We need the left rear skin of a floor-cleaning robot, 4,000 a year. The datum is on the floor midway between the drive wheels: x right, y forward, z up.

At z = 148 the outside runs from x = -251.9, y = -8 straight back, closing in by 7 degrees, round an R80 corner, and along an R275 arc about the datum to the waste tank's cover at x = -131. Above it, the top shell's edge lies at z = 148.8. Behind that edge is a rebate 1.6 in from the outside, up to z = 153.5. It is open toward the inside, where the upper frame's edge, from z = 150 to 153, stands 7 in from the outside. Below, the chassis rim's underside is at z = 39 and its edge 6 in from that same outside, with bosses for 2.9 mm thread-forming screws at (-137, -226) and (-240.5, -15).

The tank cover has four grooves, 2 high, at z = 124, 130, 136 and 142; they must run on across this skin. It meets knocks from furniture and wet cleaning cloths. No fastener may show from the side.

A large curved skin with knocks to take, at thousands a year, is a moulding, and PC-ABS is tough enough for it. I use a 3 mm wall that leans in by 0.7 degrees toward the floor, for release.

The top edge needs no screws: a tongue 5 high and 1.2 thick at its root stands 1.8 in from the outside and enters the shell's rebate with 0.2 to spare. The rebate only keeps it from coming out: a knock can push the top edge in by about 4, until the upper frame's edge stops it. At the bottom the wall turns in to a 3 mm flange under the chassis rim. It ends 12 in from the outside, with round ears at the two screws. The screws go in from below, and their heads sit in recesses 2.5 deep: 1 in the flange, and 1.5 in a collar, 1 thick, that stands below it. A 2.9 pan head is 2.4 high, so in the flange's recess alone it would stand 1.4 below the skin and show in a level view from the side; the collar hides it. The collar next to the tank cover is trimmed flush with this skin's edge, which leaves it 0.7 thick there.

The four grooves are about 1 deep and leave at least 1.8 of wall. They are undercuts to the vertical draw, so a slide forms them. The lower outside edge is rounded by 4.5, and the inside edge by 1.5, so the wall stays 3 thick round the corner.

The part in OpenSCAD (millimetres):

```openscad
/* Left side panel. */

$fn = 96;

WALL = 3;
DRAFT = 1;
DEEP_DRAFT = 0.7;
CLEAR = 3.4;
TAIL_R = 275;
FLANK = 251;
FLANK_ANGLE = 7;
HAUNCH_R = 80;
SEAM_Y = -8;
SEAM_X = 131;
RIM = 39;
WAIST = 148;
SKIRT = RIM - WALL;
GROOVES = [for (k = [0:3]) 142 - 6 * k];
GROOVE_W = 2;
GROOVE_DEEP = 1.2;
PANEL_SCREWS = [[137, -226], [240.5, -15]];

TAIL_STEPS = 64;
HAUNCH_STEPS = 24;
FILLET_STEPS = 12;
eps = 0.01;

function polar(r, angle, about = [0, 0]) = about + r * [cos(angle), sin(angle)];

// The right half of the body in plan, inset from its skin: tail arc, haunch and flank, to a line ahead of the seam.
function rear(inset, seam = 20) =
    let (
        haunch_angle = -FLANK_ANGLE - acos((FLANK - HAUNCH_R) / (TAIL_R - HAUNCH_R)),
        haunch = polar(TAIL_R - HAUNCH_R, haunch_angle),
        flank_end = [(FLANK - inset + seam * sin(FLANK_ANGLE)) / cos(FLANK_ANGLE), seam]
    )
    concat(
        [for (i = [0:TAIL_STEPS - 1])
            polar(TAIL_R - inset, -90 + (haunch_angle + 90) * i / TAIL_STEPS)],
        [for (i = [0:HAUNCH_STEPS])
            polar(HAUNCH_R - inset, haunch_angle + (-FLANK_ANGLE - haunch_angle) * i / HAUNCH_STEPS, haunch)],
        [flank_end, [0, seam]]
    );

// The body below the waist, inset from its outside, as [inset, z] from the filleted bottom edge up.
function skin(inset, low, fillet) =
    let (
        z = low + fillet,
        middle = inset + (WAIST - z) * tan(DEEP_DRAFT) + fillet / cos(DEEP_DRAFT)
    )
    concat(
        [for (i = [0:FILLET_STEPS])
            let (a = 90 + (DEEP_DRAFT - 90) * i / FILLET_STEPS)
            [middle - fillet * cos(a), z - fillet * sin(a)]],
        [[inset, WAIST]]
    );

// Joins outlines with equal numbers of points, listed anticlockwise and from the bottom up.
module loft(outlines, levels) {
    n = len(outlines[0]);
    top = len(levels) - 1;
    polyhedron(
        points = [for (k = [0:top]) for (p = outlines[k]) [p[0], p[1], levels[k]]],
        faces = concat(
            [[for (i = [0:n - 1]) i]],
            [[for (i = [n - 1:-1:0]) top * n + i]],
            [for (k = [0:top - 1]) for (i = [0:n - 1])
                [k * n + i, (k + 1) * n + i, (k + 1) * n + (i + 1) % n]],
            [for (k = [0:top - 1]) for (i = [0:n - 1])
                [k * n + i, (k + 1) * n + (i + 1) % n, k * n + (i + 1) % n]]
        ),
        convexity = 6
    );
}

module body(sections) {
    loft([for (s = sections) rear(s[0])], [for (s = sections) s[1]]);
}

module cut_grooves() {
    for (z = GROOVES)
        translate([0, 0, z - GROOVE_W / 2])
            linear_extrude(height = GROOVE_W, convexity = 6)
                difference() {
                    polygon(rear(-3));
                    polygon(rear(GROOVE_DEEP));
                }
}

function bounds_outline(inset) = [
    [SEAM_X + 0.3 + inset, -300 + inset],
    [300 - inset, -300 + inset],
    [300 - inset, SEAM_Y - inset],
    [SEAM_X + 0.3 + inset, SEAM_Y - inset]
];

module panel_bounds() {
    low = SKIRT - 2;
    high = WAIST + 6;
    loft([bounds_outline((high - low) * tan(DEEP_DRAFT)), bounds_outline(0)], [low, high]);
}

module holes(points, d, start, end) {
    for (p = points)
        translate([p[0], p[1], start])
            cylinder(d = d, h = end - start);
}

module side_panel() {
    difference() {
        intersection() {
            union() {
                body(skin(0, SKIRT, 4.5));
                // lip above the waist
                body([[1.8 - tan(DRAFT), WAIST - 1], [1.8 + 5 * tan(DRAFT), WAIST + 5]]);
                // collars that hide the screws' heads
                for (p = PANEL_SCREWS)
                    translate([p[0], p[1], SKIRT - 1.5])
                        cylinder(r1 = 4.5 - 1.5 * tan(DRAFT), r2 = 4.5, h = 1.5 + eps);
            }
            panel_bounds();
        }

        // hollow, widening through the lip
        body(concat(skin(WALL, RIM, 1.5), [[WALL - 6 * tan(DRAFT), WAIST + 6]]));

        // opening inside the rim, around the screws
        translate([0, 0, SKIRT - 1])
            linear_extrude(height = RIM - SKIRT + 2, convexity = 6)
                difference() {
                    polygon(rear(12));
                    for (p = PANEL_SCREWS)
                        translate(p) circle(6.5);
                }

        cut_grooves();
        holes(PANEL_SCREWS, CLEAR, SKIRT, RIM + eps);
        holes(PANEL_SCREWS, 7, SKIRT - 1.5 - eps, SKIRT + 1);
    }
}

mirror([1, 0, 0]) side_panel();
```
